The last gear in a toy car's wheel drive turns the wheel's axle at a third of the pinion's speed. Along the axle, x is measured from the worm's plane. The steel axle is 1.5 mm across, knurled for the gear, with a collar 2.3 mm across from x 4.4 to 5.0. A nylon pinion of 9 teeth, module 0.4, pressure angle 20 degrees and shift +0.4 lies 7.2 mm away, with teeth from x 0.8 to 5.25. Between x -0.8 and 0.8 another wheel passes 2.1 mm from the axle's axis. Greased housing faces stand at x -2.05 and 5.4 and take the side thrust. The axle sees 25 mNm with the motor stalled, and 80 when a child pushes the car against the locked drive. Make 400,000 a year.

Three to one on 9 teeth makes 27, shifted by -0.4 to keep the 7.2 mm centres. The push by hand decides the face width: 80 / 5.4 is 14.8 N, and on 3 mm of module 0.4 with a form factor of 0.3 that is 41 MPa. Acetal bears about 65 and runs well on a nylon pinion, so I mould it in that.

The hub is long and slim. Its radius of 1.5 mm slips past the neighbouring wheel, and a bore 6.3 mm long keeps the gear square on the axle. The bore is 1.48 mm, a press fit. A recess at one end takes the axle's collar, and its floor stops the gear at x 4.4.

The two end faces leave 0.15 mm to the housing on each side. A 1.2 mm web joins hub and rim, and the rim is 1 mm thick under the teeth, so the sections stay even as they shrink. The web lies below the thrust face and hides the gate.

CAD program (build123d, mm):

```python
"""Output gear. A rim, a web and a hub, which is sunk for the axle's collar.
It is drawn along z, which is the x along the axle: z = 0 is the worm's plane."""

import math
from build123d import *

DRAFT = 0.6  # degrees
LEAD = 0.3  # lead-in chamfers
SPUR_MODULE = 0.4
PRESSURE_ANGLE = 20
BACKLASH = 0.05
SHIFT = 0.4
GEAR_TEETH = 27
LAY_ANGLE = 30
GEAR_X = (2.1, 5.1)
GEAR_RIM, GEAR_WEB = 3.7, 1.2  # the output gear's radius inside its rim, and its web
MOTOR_D = 6
BOX_WALL = 0.6
BOX_LID_X = -MOTOR_D / 2 - BOX_WALL
BOX_CASE_X = 6
AXLE_D = 1.5
AXLE_COLLAR = (2.3, 4.4, 5)  # the output gear is pressed up to it: diameter, and x of its faces
END_PLAY = 0.15
RUNNING = 0.1
SHAFT_PRESS = 0.02


def lathe(outline):
    """A body turned about z from its half section: radius, z."""
    with BuildPart() as body:
        with BuildSketch(Plane.XZ) as section:
            Polygon(*outline, align=None)
        revolve(section.sketch, Axis.Z)
    return body.solid()


def slope(height):
    """How far a wall of this height leans by its draft."""
    return height * math.tan(math.radians(DRAFT))


def teeth(module, count, shift=0, addendum=1, turn=0, backlash=BACKLASH):
    """An involute gear with one tooth at the angle turn."""
    pitch, pressure = module * count / 2, math.radians(PRESSURE_ANGLE)
    base, tip, root = pitch * math.cos(pressure), pitch + module * (addendum + shift), pitch - module * (1.25 - shift)
    involute = lambda angle: math.tan(angle) - angle
    thick = module * (math.pi / 2 + 2 * shift * math.tan(pressure)) - backlash / 2
    half = lambda r: thick / (2 * pitch) + involute(pressure) - involute(math.acos(min(base / r, 1)))
    foot = max(base, root)
    with BuildSketch() as gear:
        with BuildLine():
            for k in range(count):
                middle = math.radians(turn) + 2 * math.pi * k / count
                at = lambda r, side, more=0: (r * math.cos(middle + more + side * half(r)), r * math.sin(middle + more + side * half(r)))
                for side in (-1, 1):
                    ThreePointArc(at(foot, side), at((foot + tip) / 2, side), at(tip, side))
                    if root < base:
                        Line(at(root, side), at(foot, side))
                Line(at(tip, -1), at(tip, 1))
                Line(at(root, 1), at(root, -1, 2 * math.pi / count))
        make_face()
    return gear.sketch


GEAR_FROM = BOX_LID_X + BOX_WALL + 1.1
GEAR_TO = BOX_CASE_X - BOX_WALL - END_PLAY

bore, hub, low, high = (AXLE_D - SHAFT_PRESS) / 2, 1.5, (sum(GEAR_X) - GEAR_WEB) / 2, (sum(GEAR_X) + GEAR_WEB) / 2
collar_r, shoulder = AXLE_COLLAR[0] / 2 + RUNNING, AXLE_COLLAR[1]
with BuildPart() as gear:
    with BuildSketch(Plane.XY.offset(GEAR_X[0])):
        add(teeth(SPUR_MODULE, GEAR_TEETH, -SHIFT, turn=LAY_ANGLE + 180 / GEAR_TEETH))
        Circle(GEAR_RIM, mode=Mode.SUBTRACT)
    extrude(amount=GEAR_X[1] - GEAR_X[0])
    add(lathe([(bore + LEAD, GEAR_FROM), (hub, GEAR_FROM), (hub + slope(low - GEAR_FROM), low), (GEAR_RIM, low), (GEAR_RIM, high), (collar_r + 0.8, high),
               (collar_r + 0.8, GEAR_TO), (collar_r, GEAR_TO), (collar_r, shoulder), (bore + LEAD, shoulder), (bore, shoulder - LEAD), (bore, GEAR_FROM + LEAD)]))

result = gear.part
```
